- Side wall of a small steel pan: it holds the tuned bowl by its rim and hangs the pan in its frame.
- Datum: the pan's axis, at the level of the two hanging bolts.
- Bowl: 0.91 mm steel with an upright wall, 344 mm in outside diameter. The two must be locked together at the rim without heat, in a joint whose top is at +12.5 mm and which is 6.8 mm deep. The bowl's lowest point is at -47.4 mm.
- Hanging: M5 bolts left and right at 0.
- Tilt stop: an M5 bolt on the right, 44.9 mm down and 3.1 mm to the rear, with little play.
- Frame: inner faces 381 mm apart. Room below: to -95 mm.
- Load: the pan's 17 N, doubled when snatched up.
- Handled bare-handed by the tuner; painted after tuning. One a year.

For a single pan I avoid a drawn shell and its dies. A laser-cut strip of 0.91 mm DC01 is rolled into a ring of 344 mm inside diameter, butt-welded and drilled. This soft steel folds tightly without cracking and matches the bowl's sheet.

The upper edge turns outward and down into a hook with about 3 mm of straight leg. The bowl's edge is folded round it, and the two are rolled tight as in a drum's double seam, five sheets or 4.55 mm thick. No heat comes near the notes.

The lower edge is rolled outward into a bead 8.4 mm across. It stiffens the free edge and leaves no sharp rim for the hands. At 361 mm over the bead, 10 mm remains to the frame on each side. The bead's foot is at -64.2 mm, so a pan set down on a bench rests on it with the bowl 17 mm clear.

The three bolt holes are 5.2 mm, close enough to hold the tilt after painting.

The part in CadQuery (millimetres):

```python
"""Skirt."""

from math import cos, radians, sin
import cadquery as cq

PAN_TILT = 4
PAN_INDEX = 45  # the tilt stop, so far from the right hanging bolt, holds the pan at that tilt, front up
PAN_T, SKIRT_R = 0.91, 172  # the skirt's inside
RIM_TOP, SEAM_H = 12.5, 6.8  # a drum's double seam, five sheets thick
SEAM_TOP = (SKIRT_R + 1.5 * PAN_T, RIM_TOP - 2.5 * PAN_T)  # centre of its upper folds
SEAM_FOOT = (SKIRT_R + 2.5 * PAN_T, RIM_TOP - SEAM_H + 1.5 * PAN_T)  # centre of its lower fold
BEAD_Z, BEAD_R, BEAD_CURL = -60, 4.2, 315  # the skirt's lower edge, rolled outward
SKIRT_HOLE_D = 5.2


def polar(radius, angle):
    return radius * cos(radians(angle)), radius * sin(radians(angle))


SKIRT_HOLES = [(-1, 0, 0), (1, 0, 0), (1, *polar(PAN_INDEX, PAN_TILT - 90))]  # side, y, z


def bead(radius, curl):
    """A point on the bead, so far round from the wall."""
    x, z = polar(radius, 180 + curl)
    return SKIRT_R + BEAD_R + x, BEAD_Z + z


def skirt_section():
    """The rolled bead, the wall, and the hook that locks into the bowl's."""
    x, z = SEAM_TOP
    outer, inner = 1.5 * PAN_T, 0.5 * PAN_T
    bead_inner = BEAD_R - PAN_T
    return (
        cq.Workplane("YZ")
        .moveTo(*bead(BEAD_R, BEAD_CURL))
        .threePointArc(bead(BEAD_R, BEAD_CURL / 2), bead(BEAD_R, 0))
        .lineTo(x - outer, z)
        .threePointArc((x, z + outer), (x + outer, z))
        .lineTo(x + outer, SEAM_FOOT[1])
        .lineTo(x + inner, SEAM_FOOT[1])
        .lineTo(x + inner, z)
        .threePointArc((x, z + inner), (x - inner, z))
        .lineTo(*bead(bead_inner, 0))
        .threePointArc(bead(bead_inner, BEAD_CURL / 2), bead(bead_inner, BEAD_CURL))
        .close()
    )


skirt = skirt_section().revolve(360, (0, 0), (0, 1))
for side, y, z in SKIRT_HOLES:
    bore = (
        cq.Workplane("YZ", origin=(side * SKIRT_R, y, z))
        .circle(SKIRT_HOLE_D / 2)
        .extrude(2 * PAN_T, both=True)
    )
    skirt = skirt.cut(bore)

result = skirt
```
